Two of these raise a 23 kg gearmotor to the height of the shaft it drives, one under each row of its feet, so ten are used yearly. Each stands on a 40 mm wide rail with a central 8.2 mm groove for M8 nuts; from the rail's top and the gearbox's output axis, the foot's underside is at 22.9 mm with a shim pack of 28 mm diameter below it at each bolt, 1 mm thick as drawn and peeled from 2 mm to bring the shafts in line, its M8 bolts are at -65 and +45 mm along the rail, its end face is at -85 mm, and the rail is free from -138 to +72 mm. After service the gearbox must come back in line without new measuring, and a jam with the overload clutch seized can put 560 N up on one bolt and down on the other.

Height and repeatable position are both wanted, so one block gives both. It is milled from 6061-T6 plate, 182 x 34 x 28 mm. The seat is cut down to 21.9 mm, which with the 1 mm shim makes 22.9 mm, and the uncut end stands 6.1 mm higher as a fence at -85 mm for the foot's end face. Seat and fence are cut together, so they stay true to each other.

The gearbox bolts pass through two 9 mm holes into the rail's nuts. If they alone held the packer, it would come loose with the gearbox and lose its place. A separate M8 screw at -102 mm therefore keeps it on the rail, with its head sunk in a 15 mm counterbore, 9 mm deep. The shims lie loose on the seat and may differ in thickness, so each must go back at its own bolt, or the height is lost. By eye they look alike, so once the shafts are in line, each of the four gets a number in felt pen, and the packer's side gets the same number beside that bolt.

A width of 34 mm bears the 28 mm shims fully and stays within the rail.

The part in CadQuery (millimetres):

```python
"""Gearbox packer. Its own screw keeps it on the rail, so that the gearbox comes back in line along its fence.

x = 0 is the packer's middle, which lies at -27 from the gearbox's output axis; z = 0 is the rail's top.
"""

import cadquery as cq

PROFILE = 40
HALF = PROFILE / 2
M3, M6, M8 = 3, 6, 8
CLEAR = {M3: 3.4, M6: 6.6, M8: 9}
TOP_Z = 310
SHIM_T = 1
DECK_Z = TOP_Z + HALF
BED_Z = DECK_Z + 2 * PROFILE
BLOCK_H = 42.9
AXIS_Z = BED_Z + BLOCK_H
GEAR_H = 100
GEAR_FOOT_X = -85
GEAR_HOLES_X = (-65, 45)
BLOCK_CORNER_R = 4


def milled_block(length, width, height):
    return (
        cq.Workplane("XY")
        .box(length, width, height, centered=(True, True, False))
        .edges("|Z")
        .fillet(BLOCK_CORNER_R)
    )


PACKER, PACKER_X, PACKER_SEAT_Z = (182, 34, 28), -27, AXIS_Z - GEAR_H - SHIM_T - DECK_Z
PACKER_FENCE_X, PACKER_SCREW_X, PACKER_SCREW_HOLE, PACKER_COUNTERBORE = GEAR_FOOT_X - PACKER_X, -75, 8.4, (15, 9)

seat = cq.Workplane("XY", origin=(PACKER_FENCE_X, 0, PACKER_SEAT_Z)).box(*PACKER, centered=(False, True, False))

packer = (
    milled_block(*PACKER)
    .cut(seat)
    .faces(">Z")
    .workplane(origin=(0, 0, 0))
    .pushPoints([(x - PACKER_X, 0) for x in GEAR_HOLES_X])
    .hole(CLEAR[M8])
    .faces(">Z")
    .workplane(origin=(0, 0, 0))
    .pushPoints([(PACKER_SCREW_X, 0)])
    .cboreHole(PACKER_SCREW_HOLE, *PACKER_COUNTERBORE)
)

result = packer
```
